Chassis of a benchtop centrifuge, carrying drive, bowl and electrics inside a plastic tub. Datum: rotor axis, x rearward; underside at z 17.

- Feet: M4 studs at (±113, ±112), through tub and plate.
- Drive: 5.3 kg on three M4 mounts, radius 56, at 0°, 120° and 240°.
- Bowl: four M4 pillars, radius 85.7, on the diagonals.
- Supply: M3 at (±42, -131) and (±42, -99).
- Circuit board: press-in standoffs at (-172, ±49) and (-110, ±49), holes 4.2.
- Earth: press-in M4 stud at (95, -40).
- Fan: 50 square, upright against x 126, centre z 56, M3 on a 40 square.
- Imbalance switch: upright against x -3.2, M2 at y 90.4, z 43.8 and 53.3, adjustable by 1 mm in y. Its body begins at y 83; a swaying disc of radius 80 must not hit it.
- Bends: inside radius 2.
- 3,000 a year.

Most of the heavy and live parts meet here, and the plate must conduct to earth. Galvanised steel, 2 mm thick, does both and needs no paint. Laser cutting places all the holes in one setting, and two bends at the allowed radius finish it.

The fan's wall is a tab 56 wide, bent up at the rear edge, with a 47 mm opening and four 3.4 holes.

The switch's tab is 16 wide and bent up out of a cut-out in the plate. Its edge stands at y 82.4, ahead of the switch's body at 83, so the disc strikes steel before it reaches the switch, unless that is set more than 0.7 mm inwards. Two slots, 4.4 x 2.2, let the fitter set the trip point by 1.1 mm either way.

M4 screws get 4.5 holes and M3 screws 3.4. The standoffs' and the earth stud's holes are cut to 4.2 and 4.0 for pressing in. The outline tapers at the front to what the board needs.

The model, in CadQuery:

```python
"""Base plate."""

from math import cos, radians, sin
import cadquery as cq

FEET = [(x, y) for x in (-113, 113) for y in (-112, 112)]
PLATE_Z, SHEET = 17, 2
PLATE_TOP = PLATE_Z + SHEET
MOTOR_PLATE_R = 80
SWAY, PILLAR_FLATS = 1.7, 8  # the pillars stop the swaying plate before a bucket can reach the bowl
MOUNTS = [(56 * cos(radians(a)), 56 * sin(radians(a))) for a in (0, 120, 240)]
PILLAR_TURNS, PILLAR_R = (45, 135, 225, 315), MOTOR_PLATE_R + SWAY + PILLAR_FLATS / 2
PILLARS = [(PILLAR_R * cos(radians(a)), PILLAR_R * sin(radians(a))) for a in PILLAR_TURNS]
SUPPLY_Y = -115
SUPPLY_SCREWS = [(x, SUPPLY_Y + y) for x in (-42, 42) for y in (-16, 16)]
MAIN_X = -141
MAIN_HOLES = [(x, y) for x in (-31, 31) for y in (-49, 49)]
EARTH = (95, -40)
FAN_X, FAN_Z = 126, 56
FAN_SCREWS = [(y, FAN_Z + z) for y in (-20, 20) for z in (-20, 20)]
SWITCH_HOLES = (-4.75, 4.75)
SWITCH_T = 6.4
WOBBLE_SWITCH = cq.Plane((-SWITCH_T / 2, MOTOR_PLATE_R + 10.35, 48.5), xDir=(0, 0, 1), normal=(1, 0, 0))  # trips at 1.2 of sway


def elbow(x, y, width, up):
    """Bent sheet: the heel at x, one leg 10 back along the plate, the other up."""
    return (
        cq.Workplane("XZ", origin=(x, y, PLATE_Z))
        .moveTo(-10, 0)
        .lineTo(-2 * SHEET, 0)
        .tangentArcPoint((0, 2 * SHEET), relative=False)
        .lineTo(0, up)
        .lineTo(-SHEET, up)
        .lineTo(-SHEET, 2 * SHEET)
        .tangentArcPoint((-2 * SHEET, SHEET), relative=False)
        .lineTo(-10, SHEET)
        .close()
        .extrude(width / 2, both=True)
    )


tab = WOBBLE_SWITCH.origin
half = [(FAN_X - 7, 125), (70, 138), (-70, 138), (-119, 125), (-119, 70), (-180, 58)]
plate = (
    cq.Workplane("XY", origin=(0, 0, PLATE_Z))
    .polyline(half + [(x, -y) for x, y in half[::-1]])
    .close()
    .extrude(SHEET)
)
for r, corners in ((20, (138,)), (10, (125,)), (5, (70, 58))):
    plate = plate.edges("|Z").filter(lambda e: round(abs(e.Center().y), 3) in corners).fillet(r)

plate = plate.moveTo(tab.x + 17, tab.y).rect(48, 22).cutThruAll()
plate = plate.union(elbow(tab.x, tab.y, 16, 42))  # its edge stops the motor plate short of the switch's body
plate = plate.union(elbow(FAN_X + SHEET, 0, 56, FAN_Z + 28 - PLATE_Z))

plate = (
    plate.copyWorkplane(cq.Workplane("XY", origin=(0, 0, PLATE_TOP)))
    .pushPoints(FEET + MOUNTS + PILLARS)
    .hole(4.5)
    .pushPoints(SUPPLY_SCREWS)
    .hole(3.4)
    .pushPoints([(MAIN_X + x, y) for x, y in MAIN_HOLES])
    .hole(4.2)
    .pushPoints([EARTH])
    .hole(4)
)
plate = (
    plate.copyWorkplane(cq.Workplane("YZ", origin=(FAN_X + SHEET, 0, 0)))
    .pushPoints([(0, FAN_Z)])
    .hole(47)
    .pushPoints(FAN_SCREWS)
    .hole(3.4)
)

# A microswitch is set in these.
slots = (
    cq.Workplane(WOBBLE_SWITCH)
    .pushPoints([(u, 0) for u in SWITCH_HOLES])
    .slot2D(4.4, 2.2, 90)
    .extrude(-SHEET)
)

result = plate.cut(slots)
```
